This is the sheet that makes up a motor's stator core. The core is 56 mm outside, 35 in the bore and 24.5 long, and is built from nine equal one-tooth stacks that are wound singly and then closed into a ring and welded along the outside. Each stack has 69 of these sheets and one end sheet of the same thickness.

From the motor's axis:
- The seams lie 20 degrees either side of the tooth's middle.
- An insulator at each end of the stack has a 1.3 mm peg, 25.2 from the axis on the tooth's middle line.
- The coil has 103 turns of wire, 0.46 over its enamel (0.126 mm² of copper), on 0.125 film.

The tooth carries 0.24 mWb, at 150 Hz and for short times 300 Hz. Sheets must not be handled loose. We need 24.8 million a year.

At 300 Hz thin sheet keeps the iron loss down, and 24.5 mm over 70 sheets gives 0.35 mm. I use M270-35A, stamped in a progressive die.

The tooth is 6 mm wide: 0.24 mWb / (6 x 24.5 x 0.97 mm²) = 1.7 T, about the limit for this steel. Beside it 23.8 mm² is left for one side of the coil, of which copper fills 13. The yoke is 3.4 mm at its thinnest, at the seam. The shoe spreads to 10.4 mm and leaves a slot opening of about 1.7 mm; it can be that narrow because the tooth is wound before the ring is closed.

One seam has a tongue of 0.5 mm radius and the other its groove, so neighbours locate each other. A notch 0.3 deep outside takes the weld. The 1.5 mm hole for the insulator's peg lies in the yoke, clear of the tooth, and also pilots the strip. Two dimples, 1 mm across and 0.2 high, press into the next sheet's pits with 0.01 of grip, so the die delivers locked stacks.

CAD program (CadQuery, mm):

```python
"""Lamination. Its two dimples are pressed into the pits of the next sheet."""

import math
import cadquery as cq

TEETH = 9
SHEET_T = 0.35
CORE_D, BORE_D = 56, 35
TOOTH_W, SHOE_AT, YOKE_AT, YOKE_FLAT = 6, 18.5, 24, 10  # beside its flat the yoke runs square to the seams
SHOE_W, SHOE_TIP, SHOE_FLAT = 10.4, 0.6, 7.2
TONGUE_R, TONGUE_AT, WELD_NOTCH = 0.5, 26, 0.3
PEG_D = 1.5
PEG_AT = 25.2
LOCK_D, LOCK_H, LOCK_GRIP, LOCKS = 1, 0.2, 0.01, [(26.3, -3), (26.3, 3)]  # half-sheared dimples, by which the die locks the sheets together


def polar(radius, angle):
    return radius * math.cos(math.radians(angle)), radius * math.sin(math.radians(angle))


SEAM_ANGLE = 180 / TEETH


def slot_side():
    """Half a slot, from the shoe along the tooth and the yoke to the seam."""
    c, s = polar(1, SEAM_ANGLE)
    knee = (YOKE_AT, YOKE_FLAT / 2)
    reach = knee[0] * c + knee[1] * s
    return [(SHOE_AT, TOOTH_W / 2), (YOKE_AT, TOOTH_W / 2), knee, polar(reach, SEAM_ANGLE)]


def mirrored(points):
    return [(x, -y) for x, y in points]


def lamination_outline():
    outer, bore = CORE_D / 2, BORE_D / 2
    shoe = math.sqrt(bore ** 2 - (SHOE_W / 2) ** 2)
    side = [(shoe, SHOE_W / 2), (shoe + SHOE_TIP, SHOE_W / 2), (SHOE_AT, SHOE_FLAT / 2), *slot_side(),
            polar(outer - WELD_NOTCH, SEAM_ANGLE), polar(outer, SEAM_ANGLE - math.degrees(WELD_NOTCH / outer))]
    other = mirrored(side)
    return (
        cq.Workplane("XY")
        .polyline(side)
        .threePointArc((outer, 0), other[-1])
        .polyline(other[-2::-1], includeCurrent=True)
        .threePointArc((bore, 0), side[0])
        .close()
    )


def pins(points, diameter, height):
    return cq.Workplane("XY").pushPoints(points).circle(diameter / 2).extrude(height)


result = (
    lamination_outline()
    .extrude(SHEET_T)
    .union(pins([polar(TONGUE_AT, SEAM_ANGLE)], 2 * TONGUE_R, SHEET_T))
    .cut(pins([polar(TONGUE_AT, -SEAM_ANGLE)], 2 * TONGUE_R, SHEET_T))
    .cut(pins([(PEG_AT, 0)], PEG_D, SHEET_T))
    .union(pins(LOCKS, LOCK_D, SHEET_T + LOCK_H))
    .cut(pins(LOCKS, LOCK_D - LOCK_GRIP, LOCK_H))
)
```
